At a robot's elbow, a lever turns on the free end of a fixed 120 mm pin, and this part closes that end. Depths count inward from the lever's outer face: a lip seal for a 150 mm shaft fills the first 16 mm of a 180 bore, the pin ends at 9, with an M16 thread in its middle, and the last bearing cone's face lies at 17. The part stands still with the pin while the lever swings round it. It must pass the M16's full preload, about 130 kN, to the cone, give the seal a surface to run on, and keep cement dust and splashes off the seal. The lever's face is about 220 across, and 30 robots are built a year.

The cone must feel the screw before anything else touches. So a spigot reaches 19 mm down from the head's underside to the cone, which leaves a gap of 2 mm between the head and the moving lever.

The spigot is 149.96 across, and the seal runs on it. Its end tapers over 7 mm to 145, because the free lip is 3 mm smaller than its shaft and would fold on a square edge. A bore of 120, 10 deep, centres it on the pin and ends 2 mm beyond the pin, so the pull goes to the cone alone. A flat head would leave a floor of 21 under the M16's head, which is too thin for 130 kN. Reckoned as a plate that rests on the edge of the 120 bore, it would reach about 740 MPa at the screw's hole, and C45 yields near 300: the floor would dish and the preload slacken. So a hub 90 across and 15 high stands round the hole. It makes the floor 36 and the stress 740 x (21 / 36)², about 250. The hub also lifts the screw's head by 15, so an M16 x 60 is asked of the designer who picks the screws: with its lock washer it goes about 20 into the pin's thread.

The head is 192 x 12 and shields the whole 180 bore. All of it is round, so it is turned from C45. Seal land and bore are cut in one chucking, which makes them run true. It is painted outside.

The part in build123d (millimetres):

```python
"""Lever cap. z = 0 is the head's underside, 2 mm outside the lever's face, and z points outward."""

import cmath
import math
from typing import NamedTuple
from build123d import *

class Eye(NamedTuple):
    """A circle that an outline runs round."""
    u: float
    v: float
    r: float


class Seat(NamedTuple):
    """A fitted bore with a lead-in; floor is the bore that its shoulder runs in to (0: it has none), and is machined for a further length beyond."""
    at: tuple
    way: tuple
    d: float
    depth: float
    floor: float = 0
    beyond: float = 0


class Roller(NamedTuple):
    """An ISO 355 tapered roller bearing with the lip seal that closes its bore; shoulder, spacer and cage are the catalogue's abutments and the room that leaves the cage free."""
    bore: float
    outside: float
    width: float
    lip: float
    seal: float
    shoulder: float
    spacer: float
    cage: float

    @property
    def inset(self):
        return self.seal + 2


LEAD = 1  # lead-in chamfers
SLIP = 0.04  # play on a diameter
CLEAR = {3: 3.4, 4: 4.5, 5: 5.5, 6: 6.6, 8: 9, 10: 11, 12: 13.5, 16: 17.5, 20: 22}
LARGE = Roller(120, 180, 38, 150, 15, 164, 132, 7)
LINK_GAP = 2
ROD_CAP = 192
CAP = 12
CAP_HUB, CAP_HUB_TOP = 90, CAP + 15  # the hub bridges the pin's end under the full pull of its M16
LIP_LEAD = (2.5, 7)


def spot(axis, u, v, level):
    return Vector({"X": (level, u, v), "Y": (u, level, v), "Z": (u, v, level)}[axis])


def contour(points, axis, level, inset=0):
    """A closed outline of straights and arcs through corners (u, v), rounded corners (u, v, radius) and Eyes."""
    if sum(a[0] * b[1] - a[1] * b[0] for a, b in zip(points, [*points[1:], points[0]])) < 0:
        points = points[::-1]
    ways = []
    for a, b in zip(points, [*points[1:], points[0]]):
        run = complex(b[0] - a[0], b[1] - a[1])
        step = (a.r if isinstance(a, Eye) else 0) - (b.r if isinstance(b, Eye) else 0)
        ways.append(run / abs(run) * cmath.exp(1j * math.asin(step / abs(run))))
    arcs = []
    for point, come, go in zip(points, [ways[-1], *ways], ways):
        turn, centre = cmath.phase(go / come), complex(*point[:2])
        if isinstance(point, Eye):
            turn, r = turn % math.tau, point.r
        else:
            r = math.copysign(point[2], turn) if len(point) > 2 and point[2] else inset
            centre += come * r * (1j - math.tan(turn / 2))
        rim = [centre - 1j * come * cmath.exp(1j * turn * part) * (r - inset) for part in (0, 0.5, 1)]
        arcs.append([spot(axis, p.real, p.imag, level) for p in rim])
    edges = []
    for arc, following in zip(arcs, [*arcs[1:], arcs[0]]):
        if (arc[0] - arc[2]).length > 1e-6:
            edges.append(Edge.make_three_point_arc(*arc))
        edges.append(Edge.make_line(arc[2], following[0]))
    return Wire(edges)


def turned(profile, axis="Z", u=0, v=0):
    """A profile of (radius, level) or (radius, level, corner radius), revolved about an axis through (u, v)."""
    solid = Solid.revolve(Face(contour(profile, "Y", 0)), 360, Axis.Z)
    return Plane(spot(axis, u, v, 0), x_dir=spot(axis, 0, 1, 0), z_dir=spot(axis, 0, 0, 1)).location * solid


def into(at, way):
    """The place of a screw, pin or tool whose -z points along way."""
    return Plane(at, z_dir=-Vector(way)).location


def cutters(features):
    """The room that holes and seats take."""
    tools = []
    for f in features:
        if isinstance(f, Seat):
            r = f.d / 2
            shoulder = [(f.floor / 2, f.depth), (f.floor / 2, f.depth + f.beyond)] if f.beyond else []
            side = [(r + LEAD, -1), (r + LEAD, 0), (r, LEAD), (r, f.depth), *shoulder, (0, f.depth + f.beyond)]
        else:
            r, core = f.d / 2, f.drill / 2
            side = [(f.sink / 2, -1), (f.sink / 2, 0), (r, f.sink / 2 - r)] if f.sink else [(r, -1)]
            side += [(r, f.depth), *([(core, f.depth)] if core < r else []), *([(core, f.drilled)] if f.pitch else []), (0, f.to_tip)]
        tools.append(into(f.at, f.way) * turned([(0, 1), *((r, -depth) for r, depth in side)]))
    return tools


def chamfered(profile):
    points = []
    for before, (r, z, *cut), after in zip([profile[-1], *profile], profile, [*profile[1:], profile[0]]):
        for other in (before, after) if cut else ():
            part = cut[0] / math.dist(other[:2], (r, z))
            points.append((r + (other[0] - r) * part, z + (other[1] - z) * part))
        points += [] if cut else [(r, z)]
    return points


def journal(roller):
    return (roller.bore - SLIP / 2) / 2


def land(roller):
    return (roller.lip - SLIP) / 2


def lip_lead(r, z, way):
    """From a seal land's end at z to the land, which lies above it (1) or below (-1)."""
    return [(r - LIP_LEAD[0], z), (r, z + way * LIP_LEAD[1])][::way]


def cap_profile(roller, dia, sleeve, floor, hole):
    """A pivot's far cap with the sleeve that the seal runs on and that bears on the cone."""
    bore = journal(roller) + SLIP / 2
    return [(bore, -sleeve, LEAD), *lip_lead(land(roller), -sleeve, 1), (land(roller), 0), (dia / 2, 0, 0.5), (dia / 2, CAP, 1.5), *hole, (CLEAR[16] / 2, floor), (bore, floor)]


LEVER_CAP_PROFILE = cap_profile(LARGE, ROD_CAP, LARGE.inset + LINK_GAP, 10 - LARGE.inset - LINK_GAP,
                                [(CAP_HUB / 2, CAP), (CAP_HUB / 2, CAP_HUB_TOP, 1.5), (CLEAR[16] / 2, CAP_HUB_TOP)])
profile = LEVER_CAP_PROFILE
holes = ()

with BuildPart() as piece:
    with BuildSketch(Plane.XZ):
        Polygon(*chamfered(profile), align=None)
    revolve(axis=Axis.Z)
    if holes:
        add(cutters(holes), mode=Mode.SUBTRACT)

result = piece.part
```
